The load rollers of a pallet stacker run in pairs between two rocking links. This is the axle of one roller. All sizes are from the roller's middle.
- Roller: 70 wide, on two 6204 bearings of 20 bore, centred 28 to each side. Their inner rings, with the sleeves bought with the roller, are 71.7 long over all and stand out 0.85 past it at each side.
- Links: 10 thick, one on each side, each with a 16 mm reamed hole. The roller needs 1 mm of air to each link.
- The two axles and two links must form a rigid frame, with nothing standing out beyond the links, since the leg's bars are close outside.
- Load: 4 kN steady, 8 kN over a floor joint.
- Wet floors and dust; not serviced apart from the roller.
- 1,600 a year.

Nothing may stand out past the links, which rules out heads, nuts and circlips. The axle is held by its fit instead. Its ends are turned to 16.05 and pressed into the 16 mm holes, 10 long and so flush with the links.

The middle is 19.98, a sliding fit for the bearings, and 72 long between shoulders. The links are pressed up against these shoulders and so stand 72 apart. The roller's inner rings and sleeves fill 71.7 of that, which keeps the 1 mm of air on each side to within 0.15.

At 8 kN each bearing passes on 4 kN. With 13 mm from bearing to link centre, the 20 mm section sees 66 MPa, and the 16 mm end at its shoulder 50 MPa. C45 takes both untreated. The piece is turned between chuck and centre, then at its second end. Small chamfers lead the ends into the links.

The part in CadQuery (millimetres):

```python
"""Roller axle."""

import cadquery as cq

ROLLER_W = 70
LINK_T = 10
LINK_PLAY = 1
PIN_D = 20
AXLE_END_D = 16


def turned(profile):
    """A body of revolution about z through (radius, z) corners."""
    return cq.Workplane("XZ").polyline(profile).close().revolve(360, (0, 0, 0), (0, 1, 0))


def make_roller_axle():
    seat, end, r, e = ROLLER_W / 2 + LINK_PLAY, ROLLER_W / 2 + LINK_PLAY + LINK_T, (PIN_D - 0.02) / 2, (AXLE_END_D + 0.05) / 2
    half = [(r, seat - 0.5), (r - 0.5, seat), (e, seat), (e, end - 1), (e - 0.5, end), (0, end)]
    return turned([(x, -z) for x, z in half[::-1]] + half)


result = make_roller_axle()
```
